This panel closes the underside of a small indoor robot and carries its battery and circuit board, 0.2 kg together. Measured from its centre, seen from above (x to the robot's left, y to the rear), the side rails take M3 screws at x ±64, y ±53.5 mm; the bumpers' edges lie at y ±76.8 and the tyres' inner faces at x ±74. The battery holder rests on the panel with M3 fixings at x ±23, y 2 and 54. The board needs M3 fixings at (-9, -11), (19, -11) and (±28, -53), with its underside 6 mm above the panel's underside, and nothing may hang below the panel under either unit; 2,000 are needed a year.

The load is small: 2 N over the 128 mm between the rails' screws gives 64 N mm, about 1 MPa in a 1.5 mm sheet. So the panel can stay flat, with no folds or ribs. Aluminium 5052-H32 keeps it light, and 1.5 mm gives pressed-in fasteners enough metal to grip.

It is laser-cut to 140 × 153 mm, which leaves 0.3 mm to each bumper and 4 mm to the tyres. Four 3.6 mm holes pass the rail screws with some play after powder coating.

The eight unit fixings are 4.2 mm holes for self-clinching standoffs that finish flush underneath. Loose screws from below would put heads in the ground clearance. These holes are plugged during coating, so the standoffs press into bare metal.

CAD program (CadQuery, mm):

```python
"""Floor."""

import cadquery as cq

SIDES = (-1, 1)
BODY_W = 140
SHEET = 1.5
PANEL_L = 153
PANEL_CORNER_R = 0.8
SCREW_HOLE = 3.6
SCREW_X = 64
PANEL_SCREW_Y = 53.5
CLINCH_HOLE = 4.2
HOLDER_Y, HOLDER_HOLES = 28, (46, 52)
BOARD_Y = -32
BOARD_HOLES = ((-9, 21), (19, 21), (-28, -21), (28, -21))


def panel_blank():
    return (
        cq.Workplane("XY")
        .box(BODY_W, PANEL_L, SHEET, centered=(True, True, False))
        .edges("|Z")
        .fillet(PANEL_CORNER_R)
        .workplane(origin=(0, 0, 0))
        .rarray(2 * SCREW_X, 2 * PANEL_SCREW_Y, 2, 2)
        .circle(SCREW_HOLE / 2)
        .cutThruAll()
    )


HOLDER_SCREWS = [(a * HOLDER_HOLES[0] / 2, HOLDER_Y + b * HOLDER_HOLES[1] / 2) for a in SIDES for b in SIDES]
BOARD_SCREWS = [(x, BOARD_Y + y) for x, y in BOARD_HOLES]

floor = panel_blank().cut(
    cq.Workplane("XY")
    .pushPoints(HOLDER_SCREWS + BOARD_SCREWS)
    .circle(CLINCH_HOLE / 2)  # for standoffs that lie flush underneath
    .extrude(SHEET)
)

result = floor
```
